A plastic terminal box stands on a motor's flat aluminium seat. The joint has to keep out coolant splash, also where leads pass from motor to box.

Datum: x forward along the motor, y from its centre line.

- Gap: 1.3, set by solid stops on the box. These are four 8.5 feet at x 15 and 62, y ±30, and two rails whose inner faces are at y ±49.75.
- Lead opening in the seat: 50 x 26 with round ends, long in x, centred at (42, 0).
- Grommet: a 25 flange at (54, 0), standing 2 below the box's floor.
- Earth post: 11.5 over corners at (40, 27), on bare metal.
- Seat: x 8 to 72, 122 wide; the part may overhang it by 2 at the rear.
- Coolant, oil mist, warm motor. 3,000 a year.

Box and seat are held 1.3 apart by stops, so the seal must be soft enough to yield without bending the floor. Closed-cell nitrile foam resists oil and soaks up no coolant. At 2 mm free it is squeezed by a third.

It is one flat piece, 64 x 99, die-cut with all its openings in a single stroke. It is centred between the feet, and so overhangs the seat's rear edge by 1.5. The width leaves 0.25 to each rail. Four 9 mm holes pass the feet with the same 0.25 round them, so no foam is caught under a stop.

The middle opening repeats the seat's 50 x 26 slot. The grommet's 25 flange drops into it and does not lift the foam.

A 14 mm window keeps the earth post on metal. The narrowest sealing strip is 2.5, from the hole round each rear foot to the seat's rear edge; the foam that overhangs seals nothing. This strip counts, since the box's screws pass through the feet and their holes lead into the box. Ahead of the lead opening the strip is 3.5.

CAD program (CadQuery, mm):

```python
"""Base gasket."""

import cadquery as cq

SHEET_T, SHEETS, END_PLATE_T = 0.5, 216, 3
STACK_L = SHEETS * SHEET_T
X_CORE_FRONT = -56
X_STACK_FRONT = X_CORE_FRONT - END_PLATE_T
X_STACK_REAR = X_STACK_FRONT - STACK_L
X_SEAM = X_STACK_REAR - END_PLATE_T
PAD_L = 64
X_LEADS = -203
LEAD_SLOT_W = 26
LEAD_SLOT_L = 50
BASE_GASKET_T = 2
X_BOX = -257
FOOT_D = 8.5
RAIL_Y = 51
RAIL_W = 2.5
STOP_PLAY = 0.25
BOX_SCREW_X = (62, 15)
BOX_SCREW_Y = 30
EARTH_AT, EARTH_WINDOW = (40, 27), 14
BOX_SCREWS = [(x, s * BOX_SCREW_Y) for x in BOX_SCREW_X for s in (-1, 1)]
LEAD_SLOT_Z = X_LEADS - X_SEAM - (LEAD_SLOT_L - LEAD_SLOT_W) / 2

gasket = (
    cq.Workplane("XY")
    .center(sum(BOX_SCREW_X) / 2, 0)
    .rect(PAD_L, 2 * RAIL_Y - RAIL_W - 2 * STOP_PLAY)
    .extrude(BASE_GASKET_T)
    .edges("|Z")
    .fillet(2)
)
lead_slot = (
    cq.Workplane("XY")
    .center(LEAD_SLOT_Z + X_SEAM - X_BOX, 0)
    .slot2D(LEAD_SLOT_L, LEAD_SLOT_W)
    .extrude(BASE_GASKET_T)
)
screw_holes = (
    cq.Workplane("XY")
    .pushPoints(BOX_SCREWS)
    .circle(FOOT_D / 2 + STOP_PLAY)
    .extrude(BASE_GASKET_T)
)
earth_window = (
    cq.Workplane("XY")
    .center(*EARTH_AT)
    .circle(EARTH_WINDOW / 2)
    .extrude(BASE_GASKET_T)
)

result = gasket.cut(lead_slot).cut(screw_holes).cut(earth_window)
```
